- A peg under the right edge of a medical cart's worktop. Rubber-covered examination leads hang on it, up to 1 kg.
- Datum: a point on the upright outer face of a steel angle bracket, on the peg's centre line. The face is 36 mm wide and runs from 12 mm above the datum to 18 below.
- The worktop's underside is 21.5 mm above the datum and overhangs the peg.
- Fingers need 30 mm between worktop and the peg's tip.
- The leads grip paint with a friction of at least 0.5.
- Someone may catch hold of the tip with 200 N.
- The free end must not be sharp. 300 a year.

A level peg would leave only 12 mm under the worktop. Sloping it down by 22° over 58 mm opens that to 34 mm at the tip. The leads still stay on, because tan 22° is 0.40 and their friction is at least 0.5.

The peg is 19 mm steel tube with a 1.5 mm wall, sawn from stock. One end is mitred at 22° to lie flat on the bracket, the other is square and takes a bought plastic plug. The mitred end is 20.5 mm high, so it fits on the bracket's 30 mm face with room for a weld.

A 200 N pull at the tip bends it with 200 x 54 = 10,800 N mm. The tube's section modulus is 335 mm³, so the stress is 32 MPa. Plain S235 is enough and welds to the bracket; both are then powder-coated.

CAD program (build123d, mm):

```python
"""Hook tube. The origin is the datum on the bracket's face; z runs along the peg to its tip, and its upper side faces -x."""

import math
from build123d import *

HOOK_D = 19
HOOK_L = 58
HOOK_DROP = 22
LOW = (Align.CENTER, Align.CENTER, Align.MIN)


def sin(degrees):
    return math.sin(math.radians(degrees))


def cos(degrees):
    return math.cos(math.radians(degrees))


with BuildPart() as tube:
    with Locations((0, 0, -HOOK_D)):
        Cylinder(HOOK_D / 2, HOOK_L + HOOK_D, align=LOW)
    Hole(HOOK_D / 2 - 1.5)
    split(bisect_by=Plane((0, 0, 0), z_dir=(-sin(HOOK_DROP), 0, cos(HOOK_DROP))))

result = tube.part
```
